A slide switch has to sit on a press-stud circuit block, and you design the plate that carries it. Origin midway between the block's studs, heights from the underside of its sockets. The plate drops into a pocket 69.85 x 20.85 with round ends and a ledge at 5.0. Studs at (±28, 0), shank 2.4, are riveted through it, with their flanges at 6.3. The switch is centred at (0, -6): body 13 x 6.5, with a 0.5 mm flange that has 2 mm holes at (±11, -6). Its 0.6 mm pins go down at (±3.2, -6) to solder tags under the plate. Children push the slider along x, day after day, and the soldering must not work loose. One per set, 50,000 sets a year.

The slider's push is the real load here. Two pegs, 1.9 mm across and 1 mm high, stand in the holes of the switch's flange with 0.05 mm of play all round. They place the switch, and stop a hard push before it can bend the pins further. Whether the soldering lasts has to be tested. The soldered pins keep the switch down on the pegs.

The plate is moulded in ABS, which insulates and makes the pegs in one shot. It is 69.6 × 20.6 mm with round ends, 0.25 smaller than its pocket, and 1.3 thick, from the ledge to the stud flanges.

Stud holes are 2.5 mm for the 2.4 shanks. The pins pass through holes of 1.1, wide enough to drop the switch in without aiming. There is no opening for the switch's body, since it stands on top, and the plate keeps its full thickness under the child's finger.

CAD program (build123d, mm):

```python
"""Switch face."""

import math
from build123d import *

GRID = 28
TOP = 6.3
PLATE = 4.8
STRIP_T = 0.3
STRIP_Z = PLATE - STRIP_T
RIVET_HOLE = 2.5
BLOCK_L = 72
BLOCK_W = 23
BLOCK_WALL = 1.2
RADIAL = 2.5
LEAD_HOLE = 0.9
TAG_T = 0.5
FACE_Z = STRIP_Z + TAG_T
TAG_REACH = GRID - RADIAL
SWITCH_Y = -6
SWITCH_EAR = 11
SWITCH_SWING = math.degrees(math.asin(-SWITCH_Y / TAG_REACH))
SWITCH_PIN = GRID - TAG_REACH * math.cos(math.radians(SWITCH_SWING))
SUB = Mode.SUBTRACT
UP = (Align.CENTER, Align.CENTER, Align.MIN)


def slot(length, width, x=0, y=0):
    with BuildSketch() as sketch:
        with Locations((x, y)):
            SlotOverall(length, width)
    return sketch.sketch


def pad(sketch, start, end, draft=0, mode=Mode.ADD):
    """Extrudes a sketch from height start to end, narrowing by the draft."""
    solids = [Solid.extrude_taper(face, (0, 0, abs(end - start)), draft) if draft else Solid.extrude(face, (0, 0, abs(end - start))) for face in sketch.faces()]
    add([(s if end > start else s.mirror(Plane.XY)).moved(Pos(0, 0, start)) for s in solids], mode=mode)


def rod(places, start, end, d, mode=Mode.ADD):
    with Locations(*[(*p, min(start, end)) for p in places]):
        Cylinder(d / 2, abs(end - start), align=UP, mode=mode)


def holes(places, start, end, d):
    rod(places, start, end, d, SUB)


BLOCK_STUDS = [(-GRID, 0), (GRID, 0)]
FACE_L, FACE_W = BLOCK_L - 2 * BLOCK_WALL, BLOCK_W - 2 * BLOCK_WALL


def face_plate(leads):
    pad(slot(FACE_L, FACE_W), FACE_Z, TOP)
    holes(BLOCK_STUDS, FACE_Z, TOP, RIVET_HOLE)
    if leads:
        holes(leads, FACE_Z, TOP, LEAD_HOLE + 0.2)


def pair(x, y=0):
    return [(-x, y), (x, y)]


with BuildPart() as part:
    face_plate(pair(SWITCH_PIN, SWITCH_Y))
    rod(pair(SWITCH_EAR, SWITCH_Y), TOP, TOP + 1, 1.9)

result = part.part
```
